Two of these slide against each other at y 0 in a gripper's guide slot, each carrying a finger through a 6 mm stroke; 1,200 a year, greased once. Taking x from the gripping face, y from the gripper's middle plane and z from the finger's seat, the guide is 30 mm long, centred at x -6 open and x 0 shut, with its wall at y -6.92, its roof at z 13.6 and a rail on the wall, 1.4 mm proud, from z 7.1 to 10.6. A wedge 5.3 mm thick and 4.6 mm high, centred at x -6, z 2.5 when open, rises 8 mm and drives the jaw by a rib 3.2 mm wide and 1.65 mm proud that leans 36.9 degrees toward +x; from its centre the wedge reaches 2.5 mm toward +x, and a wing 9 mm toward -x. The finger uses M3 screws and 5 mm centring sleeves at x 3.5 and 11.5, y -3.46, and loads the jaw with 4 N m or 200 N along z.

Tilt is what wears a short guide, so the jaw runs from x -21 to 15. At 36 mm long it fills the whole 30 mm guide at both ends of the stroke. It is 6.9 mm wide and 13.56 mm high.

The material is 16MnCr5, milled soft with grinding stock and case-hardened. Guide faces, channel floor, slanted slot and sleeve seats are ground afterwards, because quenching moves them.

A groove 1.5 mm deep hooks over the rail, with 0.03 mm above and below. On the inner face a slanted channel, 2.68 mm deep, lets the wedge and its wing pass; its floor guides the wedge's cheek. The slot for the rib goes down to 4.4 mm. That leaves a web of only 1.0 mm to the rail groove. A common case of 0.5 mm from both sides would harden it through, so the case is 0.3 mm deep after grinding, which leaves 0.4 mm of tough core. The M3 threads are masked from carburising, as it would make them brittle.

The sleeve seats are 1.2 mm deep, which leaves most of the screw holes for thread. Both ends are chamfered by 0.4 mm.

The part in OpenSCAD (millimetres):

```openscad
// Base jaw. The right jaw; x = 0 is the face of its pad, y = 0 the gripper's middle plane, z = 0 its finger face.

$fn = 96;
eps = 0.01;

STROKE = 6;  // each jaw; drawn open
PISTON_STROKE = 8;  // until the pads meet
RAMP = atan(STROKE / PISTON_STROKE);  // lean of the wedge's ribs from z
FINGER_SCREWS = [3.5, 11.5];
BUSH_D = 5;
BUSH_IN_JAW = 1.2;
CORE_X = 30;
SLOT_H = 13.6;
SLOT_LEAD = 0.4;
RAIL_Z = 7.1;
RAIL_H = 3.5;
JAW_NOSE = CORE_X / 2;  // each jaw fills the whole guide at every opening
JAW_TAIL = CORE_X / 2 + STROKE;
JAW_W = 6.9;
JAW_GAP = 0.02;
JAW_PLAY = 0.04;
JAW_H = SLOT_H - JAW_PLAY;
JAW_Y = -(JAW_W + JAW_GAP) / 2;
GROOVE_DEPTH = 1.5;
GROOVE_PLAY = 0.03;
WEDGE_Y = 5.3;
WEDGE_Z = 2.5;
RIB_W = 3.2;
RIB_PROUD = 1.65;
RIB_PLAY = 0.06;
RIB_ROOM = 0.1;
CHANNEL_BACK = 8.8;  // the wedge's way in a jaw, square from the middle of the slanted slot
CHANNEL_AHEAD = 3.6;
CHEEK_PLAY = 0.03;
PITCH = 0.5;  // M3
LEAD_IN = 0.3;
TAP_DEPTH = 5.8;

// Holes start at z = 0 and go up.
module flat_hole(d, depth) {
    translate([0, 0, -eps])
        cylinder(d = d, h = depth + eps);
}

// A blind hole with the point of a 118 degree drill.
module drilled(d, depth) {
    rotate_extrude()
        polygon([
            [0, -eps],
            [d / 2, -eps],
            [d / 2, depth],
            [0, depth + d / 2 / tan(59)]
        ]);
}

module lead_in(d, size = LEAD_IN) {
    translate([0, 0, -eps])
        cylinder(r1 = d / 2 + size + eps, r2 = d / 2, h = size + eps);
}

module tapped(size, depth) {
    drilled(size - PITCH, depth + 1.6 * PITCH);
    flat_hole(size, depth);
}

// A block with all edges of its two x faces chamfered.
module blank() {
    length = JAW_TAIL + JAW_NOSE;
    translate([(JAW_NOSE - JAW_TAIL) / 2, JAW_Y, JAW_H / 2])
        hull() {
            cube([length, JAW_W - 2 * SLOT_LEAD, JAW_H - 2 * SLOT_LEAD], center = true);
            cube([length - 2 * SLOT_LEAD, JAW_W, JAW_H], center = true);
        }
}

// A slanted cut from the middle plane, between two distances square from the ramp.
module ramp_cut(back, ahead, depth) {
    rotate([90, 0, 0])
        linear_extrude(depth)
            translate([-STROKE, WEDGE_Z])
                rotate(-RAMP)
                    translate([-back, -2 * JAW_H])
                        square([back + ahead, 4 * JAW_H]);
}

difference() {
    blank();

    translate([0, JAW_Y - JAW_W / 2, RAIL_Z + RAIL_H / 2])
        cube([2 * JAW_TAIL + 2 * eps, 2 * GROOVE_DEPTH, RAIL_H + 2 * GROOVE_PLAY], center = true);

    // channel; the wedge's cheek runs on its floor
    ramp_cut(CHANNEL_BACK, CHANNEL_AHEAD, WEDGE_Y / 2 + CHEEK_PLAY);

    // slanted slot for the wedge's rib
    ramp_cut((RIB_W + RIB_PLAY) / 2, (RIB_W + RIB_PLAY) / 2, WEDGE_Y / 2 + RIB_PROUD + RIB_ROOM);

    for (x = FINGER_SCREWS)
        translate([x, JAW_Y, 0]) {
            tapped(3, TAP_DEPTH);
            flat_hole(BUSH_D, BUSH_IN_JAW);
            lead_in(BUSH_D);
        }
}
```
